At the fingertip end of an air-driven glove, the last bellows must be shut off. Its neck, 8.0 mm outside with a 7.0 mm bore, lies in a two-part seat 11 mm long, between 4 and 11 mm from the seat's front face, and the seat presses it to 7.9 mm round the outside between 9.7 and 10.2 mm. A 9.2 mm bead on the neck catches inside the seat's rear wall, at 9.7 mm, so the neck can't be pulled out toward the folds. The seat's front wall takes up the first 1.3 mm and has a round opening of 7.9 mm; the room behind it is 9.7 mm wide. Working air reaches 1.1 bar and falls to -0.55 bar. 100,000 a year.

The closed end feels the full pressure: 46.6 mm² x 0.11 N/mm² = 5.1 N outward. I let the seat's front wall carry it. A 9 mm collar sits behind the 7.9 mm opening, and a 7.6 mm stem fills the opening and stands 1.3 mm proud. The same collar, 2.4 mm long, stops the neck at its depth, so suction can't draw the plug inward.

The seal is a band of 7.7 mm, which stretches the neck by 10%, followed by a 7.2 mm shank where the seat squeezes the neck against it. The plug is cored out from the bellows' end to 4.8 mm. That leaves a wall of 1.2 mm at the shank and an end 1.8 mm thick, in place of a solid slug that would sink as it cools.

PP is moulded along the axis with the parting at the collar, clear of the seal.

The model, in CadQuery:

```python
"""Tip plug. Shuts the last bellows; its end stands a little proud of the tip seat."""

import cadquery as cq

NECK_BORE = 7
NECK_L = 7
SPIGOT_D, SEAL_D, SPIGOT_BORE, COLLAR_D = NECK_BORE + 0.2, NECK_BORE + 0.7, 4.8, 9
TIP_SEAT_L = 11
SEAT_WALL = 1.2
PLUG_PROUD = 1.3
JAW_D = 7.9
LATCH_TRAVEL = 0.3  # the seat's upper half can be pressed so far past its place, to snap in
STEM_D = JAW_D - LATCH_TRAVEL  # of the plug in the seat's front wall


def spigot(end):
    """(radius, y) along the spigot that fills a bellows' neck, from its shoulder to its chamfered end. The neck seals on the first band, stretched by 10%, and again under the seat's jaw."""
    root = end - NECK_L
    return [(SEAL_D / 2 + 0.03, root), (SEAL_D / 2, root + 3), (SPIGOT_D / 2, root + 4.5), (SPIGOT_D / 2, end - 0.6), (NECK_BORE / 2 - 0.25, end), (SPIGOT_BORE / 2, end)]


collar, r = SEAT_WALL + 0.4, STEM_D / 2
outside = [(0, -PLUG_PROUD), (r - 0.4, -PLUG_PROUD), (r, 0.4 - PLUG_PROUD), (r, collar), (COLLAR_D / 2, collar), (COLLAR_D / 2 + 0.04, TIP_SEAT_L - NECK_L)]
plug = (
    cq.Workplane("XY")
    .polyline(outside + spigot(TIP_SEAT_L) + [(SPIGOT_BORE / 2 - 0.15, 0.5), (0, 0.5)])
    .close()
    .revolve(360, (0, 0, 0), (0, 1, 0))
)

result = plug
```
